- Job: the seat of the upper guide rail on the front of a gantry's 8 m box beam, which has 8 mm walls. Several pieces end to end make up the seat.
- Rail: 28 mm wide and 7,040 mm long in all, with M8 screws every 80 mm, the first 40 mm from the end. They reach 11 mm below the rail's underside. The rail has one joint, 3,200 mm from its left end.
- Ball blocks run on the rail; their underside passes 7 mm above the seat.
- Load: up to 5.6 kN of weight, acting down along the beam's face, square to the rail's length. As it hangs in front of the beam, it also pulls the rail off its seat with up to 3 kN.
- The beam may be 3 mm out of straight either way after welding. It can be machined as a whole afterwards.
- Indoors, wood dust.
- 12 beams a year.

The beam's wall is too thin for the threads and not straight enough for a rail, so the seat has to be added and then cut true. I weld on S235 flat bar, which joins easily to the beam, and mill and tap it in place after stress relief.

Four lengths of 1,760 mm make up the 7,040 mm. Each takes 22 threads at 80 mm, 40 mm in from its ends, so the pitch runs on across the joints. The nearest strip joint is 320 mm from the rail's joint.

Under the rail 14 mm remain where the beam is straight. Where it bows out by 3 mm only 11 mm are left, which is just the screws' reach. A tap leaves the last 3 to 4 mm of a blind hole without full thread, so if the holes stopped at the beam's wall, the screws would jam there before they clamp the rail. I therefore drill 16 mm deep from the seat and tap 12 mm of full thread. That takes the holes 2 mm into the 8 mm wall where the beam is straight, and 5 mm at the deepest outward bow; the drill's point goes 2 mm further and still leaves 1 mm of wall. I ask the beam's designer to allow these 88 holes in the wall. Milled from 20 mm bar, the seat has 6 mm to cut, so it still cleans up where the beam bows in by 3 mm.

A shoulder 4 mm high (3 mm at the deepest inward bow) and 6 mm wide stands along the lower edge. The weight rests on it and not on the screws' friction, and it stays 3 mm below the ball blocks. The 40 mm width is rail, shoulder and 6 mm on the free side.

CAD program (FreeCAD, mm):

```python
"""X rail strip, as milled where the beam is straight. z = 0 is the rail's seat, +z points away from the beam, and -y is down."""

import FreeCAD as App
import Part
from FreeCAD import Vector

SIZE_30 = dict(w=28, pitch=80, m=8)
X_LONG_RAIL = 3840
X_SHORT_RAIL = 3200
X_RAIL_L = X_LONG_RAIL + X_SHORT_RAIL
STRIP_W = 40
STRIP_SEAT, STRIP_SHOULDER = 14, 4             # what the mill leaves of a bar under the rail, and above its seat beside it
X_STRIP_L = X_RAIL_L / 4                       # flat bars, welded on end to end; their seats are milled on the welded beam
HOLE_DEPTH = 16                                # from the seat, through the strip into the beam's wall; 12 of it full thread


def pm(a, mid=0):
    return (mid - a, mid + a)


def row(length, pitch):
    count = round(length / pitch)
    return [pitch * (k - (count - 1) / 2) for k in range(count)]


def rail_holes(size, length, z=0):
    return [Vector(x, 0, z) for x in row(length, size["pitch"])]


def drill(places, d, depth):
    return [Part.makeCylinder(d / 2, depth, place - Vector(0, 0, depth)) for place in places]


def slab(xs, ys, zs):
    return Part.makeBox(xs[1] - xs[0], ys[1] - ys[0], zs[1] - zs[0], Vector(xs[0], ys[0], zs[0]))


size = SIZE_30
length = X_STRIP_L
width = STRIP_W

p = slab(pm(length / 2), pm(width / 2), (-STRIP_SEAT, STRIP_SHOULDER))
p = p.cut(slab(pm(length / 2), (-size["w"] / 2, width / 2), (0, STRIP_SHOULDER)))
p = p.cut(drill(rail_holes(size, length), size["m"], HOLE_DEPTH))

result = p.removeSplitter()
Part.show(result)
```
